Design the piston of a double-acting air cylinder with a rod on both sides. 10,000 a year.

- Barrel bore 50 mm; up to 10 bar on either face, 800 mm/s.
- Bought rings to carry: two-way seal 50 × 41 × 3.4, split guide ring 50 × 47 × 8, split magnet ring 46.6 × 39 × 4.
- The two 20 mm rods are screwed together through the piston and clamp it with 10.4 kN. Their shoulders bear up to 18.9 mm across. A 14 mm pilot with an O-ring passes through.
- At each end of travel the piston's face rests on a gasket. Measured from there into the cap, a cushion seal for a 25 mm sleeve has its lip at 3.4 mm, and the rod's bush begins at 27 mm. The gasket can give 1 mm.
- The sleeve should trap air for about 20 mm.

All the diameters share one axis, so the piston is turned from 6061-T6 bar, light and easy to cut. The body is 49.2 mm across and 20 wide. The guide ring stands 0.35 mm proud all round and keeps metal off the bore. The magnet ring lies in a deeper groove under it, which saves width; the seal has its own groove beside them.

A 25 mm cushion sleeve, 25 long, grows out of each face. It works over about 21 mm and stops 2 mm short of the bush, more than the gasket can give. Its end tapers at 20° to enter the seal.

The rods sit inside the sleeves, in 20.5 mm sockets, against a 30 mm web. The clamp force on about 103 mm² of shoulder is 101 MPa, well under the alloy's yield. Cones at both ends of the 14 mm bore lead in the pilot and its O-ring.

The model, in build123d:

```python
"""Piston. With a cushion sleeve on each side; z = 0 is its middle."""

import math
from build123d import *

BORE = 50
LEAD_ANGLE = 20
EDGE = 0.5  # broken edges and lead-in chamfers
FINE_EDGE = 0.3
PISTON_D, PISTON_W = BORE - 0.8, 20
SLEEVE_D, SLEEVE_L, SLEEVE_LEAD = 25, 25, 2  # cushions the last 21 mm, and clears the bush with the gasket flat
WEB = 30  # between the rods' shoulders
ROD_SOCKET_D = 20.5
PISTON_SEAL_D, PISTON_SEAL_W, PISTON_SEAL_AT = 41, 4.15, -5.5  # groove
WEAR_GROOVE_D, WEAR_GROOVE_W, WEAR_AT = 47, 8.2, 3.5
MAGNET_GROOVE_D, MAGNET_GROOVE_W = 39, 4.15
ROD_LEAD = 1.5  # length of the lead-ins for the pilot and its O-ring
PILOT_D = 14
PISTON_L = PISTON_W + 2 * SLEEVE_L
UP = (Align.CENTER, Align.CENTER, Align.MIN)
DOWN = (Align.CENTER, Align.CENTER, Align.MAX)


def slope(length, angle=LEAD_ANGLE):
    """What a cone of that half angle gains in diameter over a length."""
    return 2 * length * math.tan(math.radians(angle))


def half_section(*corners):
    """A sketch to revolve about z, from corners given as (diameter, z) or (diameter, z, radius)."""
    with BuildSketch(Plane.XZ) as sketch:
        with BuildLine():
            Polyline(*[(d / 2, z) for d, z, *_ in corners], close=True)
        make_face()
        for d, z, radius in (corner for corner in corners if len(corner) == 3):
            fillet(sketch.vertices().sort_by_distance((d / 2, z, 0))[0], radius)
    return sketch.sketch


def band(inner, outer, start, width):
    """The half section of a ring or groove."""
    return half_section((inner, start), (outer, start), (outer, start + width), (inner, start + width))


def rims(builder, d, *heights):
    """The round edges of that diameter at those heights."""
    rounds = builder.edges().filter_by(GeomType.CIRCLE).filter_by(lambda e: abs(2 * e.radius - d) < 0.01)
    return rounds.filter_by(lambda e: any(abs(e.arc_center.Z - z) < 0.01 for z in heights))


with BuildPart() as piston:
    nose = SLEEVE_D - slope(SLEEVE_LEAD)
    Cylinder(PISTON_D / 2, PISTON_W)
    chamfer(piston.edges().filter_by(GeomType.CIRCLE), EDGE)
    revolve(half_section((0, -PISTON_L / 2), (nose, -PISTON_L / 2), (SLEEVE_D, SLEEVE_LEAD - PISTON_L / 2),
                         (SLEEVE_D, PISTON_L / 2 - SLEEVE_LEAD), (nose, PISTON_L / 2), (0, PISTON_L / 2)), Axis.Z)
    for d, width, at in ((PISTON_SEAL_D, PISTON_SEAL_W, PISTON_SEAL_AT), (WEAR_GROOVE_D, WEAR_GROOVE_W, WEAR_AT),
                         (MAGNET_GROOVE_D, MAGNET_GROOVE_W, WEAR_AT)):
        revolve(band(d, BORE, at - width / 2, width), Axis.Z, mode=Mode.SUBTRACT)
    with Locations((0, 0, WEB / 2), Location((0, 0, -WEB / 2), (180, 0, 0))):
        Cylinder(ROD_SOCKET_D / 2, PISTON_L, align=UP, mode=Mode.SUBTRACT)
    Hole(PILOT_D / 2)
    with Locations((0, 0, WEB / 2), Location((0, 0, -WEB / 2), (180, 0, 0))):  # lead-ins for the pilot and its O-ring
        Cone(PILOT_D / 2, (PILOT_D + slope(ROD_LEAD)) / 2, ROD_LEAD, align=DOWN, mode=Mode.SUBTRACT)
    chamfer(rims(piston, ROD_SOCKET_D, -PISTON_L / 2, PISTON_L / 2), FINE_EDGE)

result = piston.part
```
